The flange of our welding arm and the stem of its laser head have different bolt patterns. Design the piece between them.

Datum: flange face and axis.
- Flange side: bore 50 mm; ten M4 threads, 8 mm deep, on a 57 mm circle starting at 0°; a 4 mm locating pin on the same circle at 90°.
- Stem side: flat end 57 mm across with a 20 mm spigot, 4 mm long; four M6 screws on a 38 mm circle at 0, 90, 180 and 270°; a reamed 4 mm hole, 8 mm deep, on that circle at 45°, for a pin that stays in your piece.

The stem is fitted after your piece is screwed down, and must return to the same angle after every removal. Peak loads are 110 N m of tilt and 60 N m of twist. Keep it light, since it rides at the arm's far end. The air is dry, with some welding fume. 300 a year.

The stem's end overlaps the M4 heads, so those screws go in first and must vanish below the surface. Their heads are 4 mm high and sit in counterbores 5 mm deep. With 6 mm left beneath them, the disc is 11 mm thick, and an M4 × 12 screw reaches 6 mm into the flange.

Aluminium 6061-T6 keeps it light. It is turned, so that the spigot for the 50 mm bore and the 20 mm hole for the stem run true, then drilled on the mill. A diameter of 67 mm leaves 1.25 mm outside the counterbores.

Tilt loads the M6 threads most: 2 × 110 / (4 × 0.019) = 2.9 kN on the worst one. They run through disc and spigot together, 15 mm, of which the screws use 12 mm or two diameters, which suits aluminium. The M4 screws see 2 × 110 / (10 × 0.0285) = 0.8 kN. A reamed hole for each pin fixes the angle. The stem's pin, 12 mm long, is pressed 5 mm into the disc and stands 7 mm out of it.

The part in FreeCAD (millimetres):

```python
"""Tool adapter. Its axis is z; the flange face lies at z = 100, and the stem toward +z."""

from math import cos, radians, sin, tan

import FreeCAD as App
import Part
from FreeCAD import Vector

CLEARANCE = {4: 4.5}  # ISO 273 medium
FIT = 0.02  # off the radius of a spigot
LEAD = 0.5  # lead-in chamfer


def polar(r, angle):
    return r * cos(radians(angle)), r * sin(radians(angle))


def circle(r, count):
    return [polar(r, 360 * k / count) for k in range(count)]


WRIST_LENGTH = 100
PASSAGE_D = 50
FLANGE_CIRCLE = 28.5
ADAPTER_FACE, CLOCKING = WRIST_LENGTH + 11, 45
# radius, z, chamfer
ADAPTER_PROFILE = [(10, WRIST_LENGTH - 4, LEAD), (PASSAGE_D / 2 - FIT, WRIST_LENGTH - 4, LEAD), (PASSAGE_D / 2 - FIT, WRIST_LENGTH, 0), (33.5, WRIST_LENGTH, 0.3),
                   (33.5, ADAPTER_FACE, 0.3), (10, ADAPTER_FACE, LEAD)]


def turn(profile):
    """Revolves a profile."""
    spots, corners = [Vector(r, 0, z) for r, z, _ in profile], []
    for k, p in enumerate(spots):
        chamfer = profile[k][2]
        if chamfer:
            for q in (spots[k - 1], spots[(k + 1) % len(spots)]):
                corners.append(p + (q - p).normalize() * chamfer)
        else:
            corners.append(p)
    face = Part.Face(Part.makePolygon(corners + corners[:1]))
    return face.revolve(Vector(0, 0, 0), Vector(0, 0, 1), 360)


def drill(at, d, depth):
    """Cutters for like holes that enter the adapter face."""
    return [Part.makeCylinder(d / 2, depth + 1, Vector(x, y, ADAPTER_FACE - depth)) for x, y in at]


adapter = turn(ADAPTER_PROFILE)

# Counterbored M4 screws to the flange
screws = circle(FLANGE_CIRCLE, 10)
adapter = adapter.cut(drill(screws, CLEARANCE[4], 11 + 1))
adapter = adapter.cut(drill(screws, 7.5, 5))

# M6 threads, right through
adapter = adapter.cut(drill(circle(19, 4), 6, 15 + 1))

# Reamed hole for the flange pin
adapter = adapter.cut(drill([(0, FLANGE_CIRCLE)], 4, 11 + 1))

# Blind reamed hole for the clocking pin, with a 140 degree drill point
x, y = polar(19, CLOCKING)
pin = drill([(x, y)], 4, 6)[0]
tip = Part.makeCone(2, 0, 2 / tan(radians(140 / 2)), Vector(x, y, ADAPTER_FACE - 6), Vector(0, 0, -1))
adapter = adapter.cut(pin.fuse(tip))

result = adapter
Part.show(result)
```
